Two swinging handrails stand on this piece, which lies on top of a lifting carriage. x is from the machine's middle, y from the tower's front face (minus is forward), in mm.

- Rests on an upright plate 15 mm thick, centred at y -152.5 and reaching to x ±455, and on two arms, 15 mm thick, at x ±163, that run back from it. All tops are level. The arms offer an M8 thread at y -45.
- Each handrail's round foot, 94 mm across, stands at x ±238, y -125, with four M8 screws on a 76 mm circle.
- A patient may put 660 N on a grip 1.25 m in front of the foot: 825 N m.
- Two small hose brackets, each with two M5 screws, at x ±153 and ±173, y -165.
- Stay 15 mm clear of the tower.
- It is in plain view; 30 a year.

Here 825 N m has to get from a small round foot into the carriage. A plate that spans from the upright plate back to the arms does it with a long lever. It pivots over the upright plate, and the rear screw, 107 mm behind, holds it down with 825 / 0.107 = 7.7 kN.

The plate is 15 mm 6061. Behind the foot's edge, 33 mm from that screw, it sees 254 N m. Spread over about 150 mm of width that is some 45 MPa. The same thickness gives the foot's M8 screws, at about 5.5 kN each, more than one and a half diameters of thread, so they are tapped straight in.

It is laser-cut, 910 x 195 mm, then drilled and tapped. Six M8 screws go down into the upright plate and one into each arm. The rear corners are cut away where nothing bolts on. Edges are broken by 0.3 mm for the paint and for hands.

The part in CadQuery (millimetres):

```python
"""Beam shelf."""

import math
import cadquery as cq

CLEARANCE = {3: 3.4, 3.5: 4, 4: 4.5, 5: 5.5, 6: 6.6, 8: 9, 10: 11, 12: 13.5}
EDGE_BREAK = 0.3  # on open cut edges of pieces that are too large to tumble
SLOT_X = 163
PLATE_T = 15
BEAM_HALF = 455
BEAM_Y = -160
SHELF_Y = (-215, -20)
HOSE_Y = -190
HINGE_AT = (238, -125)


def polar(radius, angle):
    return radius * math.cos(math.radians(angle)), radius * math.sin(math.radians(angle))


def both(value):
    return -value, value


def bolt_circle(diameter, count, center, start=45):
    turns = [polar(diameter / 2, start + k * 360 / count) for k in range(count)]
    return [(center[0] + x, center[1] + y) for x, y in turns]


SHELF_SCREWS = [(x, -45) for x in both(SLOT_X)] + [(x, BEAM_Y + PLATE_T / 2) for x in (-420, -310, -80, 80, 310, 420)]
HOSE_BRACKET_SCREWS = [(x + dx, HOSE_Y + 25) for x in both(SLOT_X) for dx in both(10)]
HINGE_FOOT_SCREWS = [point for x in both(HINGE_AT[0]) for point in bolt_circle(76, 4, (x, HINGE_AT[1]))]

shelf = (
    cq.Workplane("XY")
    .polyline([
        (BEAM_HALF, SHELF_Y[0]),
        (BEAM_HALF, -120),
        (300, SHELF_Y[1]),
        (-300, SHELF_Y[1]),
        (-BEAM_HALF, -120),
        (-BEAM_HALF, SHELF_Y[0]),
    ])
    .close()
    .extrude(-PLATE_T)
    .edges("|Z and (not <Y)").fillet(20)
    .edges("|Z and <Y").fillet(8)
    .faces("|Z").edges().chamfer(EDGE_BREAK)
)

shelf = (
    shelf.faces(">Z").workplane(origin=(0, 0, 0))
    .pushPoints(SHELF_SCREWS).hole(CLEARANCE[8])
    .pushPoints(HINGE_FOOT_SCREWS).hole(8)
    .pushPoints(HOSE_BRACKET_SCREWS).hole(5)
)

result = shelf
```
